This gear shaft brings a gearhead's torque, 788 N m at peak, to the wheel gear of a moving skate. The wheel gear has 26 teeth of module 4, pressure angle 20°, profile shift -0.4 and a face of 40 mm, and lies 76 mm away. Under load its axle slopes, and its teeth then lie 0.15° askew to this shaft, the way a right-handed helix on the shaft would run. Measured along the shaft from the near end of those teeth, needle bearings for a 40 mm shaft lie at -12.5 to -0.5 and at 40.5 to 52.5 mm, where the housing's bore ends. The gearhead has a hollow output with 22 internal teeth of module 1.5, from -26.5 mm inward for 30 mm; it must carry no side load. The shaft runs in grease at up to 30 rpm. 600 a year are needed.

Centres of 76 mm and 26 teeth leave 12 teeth here. Twelve plain teeth would be undercut, which begins below a shift of about 0.3; a shift of +0.4 avoids it and cancels the gear's -0.4, so the centres stay true.

Straight teeth would miss the loaded gear's slope by 0.15°, or 0.10 mm over the face of 40 mm; the load would crowd on to one end of the teeth. The 12 teeth therefore have a right-handed helix of 0.15°, which turns them by 0.25° from one end to the other.

One piece of 16MnCr5 carries both sets of teeth and both journals. It is turned, hobbed twice and case-hardened, and the journals are ground between centres. With a bearing on each side of the teeth, the gearhead sees torque only. Each bearing carries about 788/0.024/cos 20°/2 = 17.5 kN.

The diameters follow the hob. The journals, 39.97 mm, lie below the tooth roots at 41.2 mm, so the cutter runs out over them. The neck to the gearhead is 29 mm, just under the small teeth's roots at 29.25. It is the thinnest section and sees 165 MPa in torsion at peak. The outer journal ends at 51 mm, 1.5 mm short of the housing.

The model, in CadQuery:

```python
"""Pinion. Its teeth, with a slight right-handed helix, stand on z = 0, between a bearing in the frame's web plate, on the gearhead's side, and one in the gear case. The gearhead gives it torque only."""

from math import acos, cos, degrees, pi, radians, sin, tan
import cadquery as cq

PLATE = 12
WEB_IN = 118
WEB_OUT = WEB_IN + PLATE
LEAD_IN = 0.5
SLIP = 0.03
NEEDLES = (40, 47, 12)  # full-complement drawn cup needle roller bearings to ISO 3245
MODULE, PRESSURE_ANGLE, SHIFT, BACKLASH = 4, 20, 0.4, 0.16
PINION_TEETH = 12
LEAD_CORRECTION = 0.15  # degrees, right-handed: the teeth follow the slope of the gear's loaded axle
GEAR_FACE = 40
GEAR_FLOAT = 0.5
MESH_X = WEB_OUT + GEAR_FLOAT
SPLINE_MODULE, SPLINE_TEETH, SPLINE_LENGTH = 1.5, 22, 28  # the gearhead's hollow shaft has teeth to ISO 53
NECK_D, NECK = 29, 14


def half_section(*points):
    """The half section of a round piece, from (diameter, z) corners."""
    return cq.Workplane("XZ").polyline([(d / 2, z) for d, z in points]).close()


def polar(radius, angle):
    return radius * cos(radians(angle)), radius * sin(radians(angle))


def tip_diameter(teeth, shift, module=MODULE):
    return module * (teeth + 2 + 2 * shift)


def gear_outline(workplane, teeth, shift, module=MODULE, backlash=BACKLASH):
    """Involute teeth, one of them on +x."""
    pressure, pitch = radians(PRESSURE_ANGLE), 360 / teeth
    base, tip = module * teeth / 2 * cos(pressure), tip_diameter(teeth, shift, module) / 2
    root = tip - 2.25 * module

    def half(radius):
        roll = acos(min(base / radius, 1))
        return degrees((pi / 2 + 2 * shift * tan(pressure) - backlash / module) / teeth + tan(pressure) - pressure - tan(roll) + roll)

    foot = root + (0.7 - 0.35 * shift) * module
    flank = [(r, half(r)) for r in (foot + (tip - foot) * k / 4 for k in range(5))]
    blend = degrees((0.3 - 0.15 * shift) * module / root)
    flank = [(root, half(foot) + blend), (root + (foot - root) / 5, half(foot) + blend / 2), *flank]
    corners = [(r, -a) for r, a in flank] + [(tip, 0)] + flank[::-1] + [(root, pitch / 2)]
    points = [polar(r, a + k * pitch) for k in range(teeth) for r, a in corners]
    outline = workplane.moveTo(*points[0])
    for middle, end in zip(points[1::2], points[2::2] + points[:1]):
        outline = outline.threePointArc(middle, end)
    return outline.close()


def tooth_gaps(workplane, teeth, shift, module=MODULE, backlash=BACKLASH):
    rim = workplane.circle(tip_diameter(teeth, shift, module) / 2 + module)
    return gear_outline(rim, teeth, shift, module, backlash)


JOURNAL_D, JOURNAL = NEEDLES[0] - SLIP, 11
SPLINE_D = tip_diameter(SPLINE_TEETH, 0, SPLINE_MODULE)
NECK_Z = WEB_IN - MESH_X
SPLINE_Z = NECK_Z - NECK - SPLINE_LENGTH
SPLINE_BACKLASH = 0.06
CHAMFER = 1


def pinion_teeth():
    """The 12 teeth, twisted from z = 0 up to the angle of their helix."""
    twist = degrees(GEAR_FACE * tan(radians(LEAD_CORRECTION)) / (MODULE * PINION_TEETH / 2))
    return gear_outline(cq.Workplane("XY"), PINION_TEETH, SHIFT).twistExtrude(GEAR_FACE, twist)


def pinion_blank():
    """The shaft without its 12 teeth."""
    end = GEAR_FACE + JOURNAL
    return half_section(
        (0, SPLINE_Z),
        (SPLINE_D - 2 * CHAMFER, SPLINE_Z), (SPLINE_D, SPLINE_Z + CHAMFER),
        (SPLINE_D, NECK_Z - NECK), (NECK_D, NECK_Z - NECK), (NECK_D, NECK_Z),
        (JOURNAL_D - 2 * CHAMFER, NECK_Z), (JOURNAL_D, NECK_Z + CHAMFER),
        (JOURNAL_D, end - LEAD_IN), (JOURNAL_D - 2 * LEAD_IN, end),
        (0, end),
    ).revolve(360, (0, 0, 0), (0, 1, 0))


spline_gaps = tooth_gaps(
    cq.Workplane("XY", origin=(0, 0, SPLINE_Z)), SPLINE_TEETH, 0, SPLINE_MODULE, SPLINE_BACKLASH
).extrude(SPLINE_LENGTH)

result = pinion_blank().union(pinion_teeth()).cut(spline_gaps)
```
